A dust hood hangs on a router's spindle by a two-part clamp. Yours is the half that is fixed to the hood; the other half pulls up against it. Zero is the middle of the spindle's hole, on top of the hood's plate, with x pointing into your half and z up.

The spindle's body is 100 mm across, and the clamp must grip it without slipping or scoring. Four M5 screws come across from the other half at y = ±56.5, z = 10 and 28. The hood's plate has M5 threads, 6 mm deep, at (36.5, ±50), and a 102 mm hole about zero that the spindle passes with room to spare. A hose stub's flange begins at x = 80.5. Hood and hoses weigh 3.3 kg at most and shake with the cut. We make 200 a year.

To grip, the two halves must never touch. I put the 50 mm radius 0.25 mm behind the joint face, so this half falls short of a half circle. With a matching other half, a 0.5 mm gap is left for the screws to close on.

The block is 69 x 126 x 38 mm in 6061. It leaves 19 mm of metal behind the bore, and about 4 mm on each side of the cross screws' threads. Those are blind M5, 12 mm deep. The 38 mm height takes both rows of screws and spreads the grip along the spindle.

Two holes run down through the block to the hood's plate. Their counterbores are 9 mm deep, so a 35 mm screw reaches exactly through the 6 mm thread.

It is milled, bore included. Upright corners are rounded 0.5 mm and the other edges broken 0.3 mm, so that nothing scores the spindle.

CAD program (CadQuery, mm):

```python
"""Clamp body. x = 0 is the joint face, so the spindle's axis lies at x = -0.25, well within its room in the plate's hole."""

import math
import cadquery as cq

PITCH = {2: 0.4, 3: 0.5, 4: 0.7, 5: 0.8, 6: 1, 8: 1.25}  # metric coarse
CORE = {2: 1.6, 3: 2.5, 4: 3.3, 5: 4.2, 6: 5, 8: 6.8}  # tap drills
CLEAR = {3: 3.4, 4: 4.5, 5: 5.5, 6: 6.6}  # clearance holes
SINK = {3: 6, 4: 8, 5: 9.5, 6: 11}  # counterbores
BLIND = {3: 7.5, 4: 10, 5: 12}  # depths of blind threads
EDGE, BREAK = 0.5, 0.3  # radius of the upright corners; break of the top and bottom edges and of the counterbores
SPINDLE_D = 100
CLAMP_L = 138
CLAMP_W = 126
CLAMP_H = 38
CLAMP_PINCH = 0.25
CLAMP_SCREWS = [(side * 56.5, z) for side in (1, -1) for z in (10, 28)]
CLAMP_FEET, CLAMP_FOOT_SINK = [(36.5, 50), (36.5, -50)], 9


def clamp_blank():
    """Each half falls short of a half circle, so that the two squeeze the spindle."""
    mouth = math.sqrt((SPINDLE_D / 2) ** 2 - CLAMP_PINCH**2)
    return (
        cq.Workplane("XY")
        .moveTo(0, mouth)
        .lineTo(0, CLAMP_W / 2)
        .lineTo(CLAMP_L / 2, CLAMP_W / 2)
        .lineTo(CLAMP_L / 2, -CLAMP_W / 2)
        .lineTo(0, -CLAMP_W / 2)
        .lineTo(0, -mouth)
        .threePointArc((SPINDLE_D / 2 - CLAMP_PINCH, 0), (0, mouth))
        .close()
        .extrude(CLAMP_H)
        .edges("|Z")
        .fillet(EDGE)
    )


def tapped(body, plane, points, d):
    """Blind threads along the plane's normal, drilled three pitches deeper."""
    depth = BLIND[d]
    return (
        body.copyWorkplane(cq.Workplane(plane))
        .pushPoints(points)
        .circle(d / 2)
        .cutBlind(depth)
        .pushPoints(points)
        .circle(CORE[d] / 2)
        .cutBlind(depth + 3 * PITCH[d])
    )


# the top is broken after the counterbores, so that their mouths are broken too
clamp = (
    clamp_blank()
    .faces("<Z")
    .edges()
    .chamfer(BREAK)
    .copyWorkplane(cq.Workplane("XY", origin=(0, 0, CLAMP_H)))
    .pushPoints(CLAMP_FEET)
    .cboreHole(CLEAR[5], SINK[5], CLAMP_FOOT_SINK)
    .faces(">Z")
    .edges()
    .chamfer(BREAK)
)

result = tapped(clamp, "YZ", CLAMP_SCREWS, 5)
```
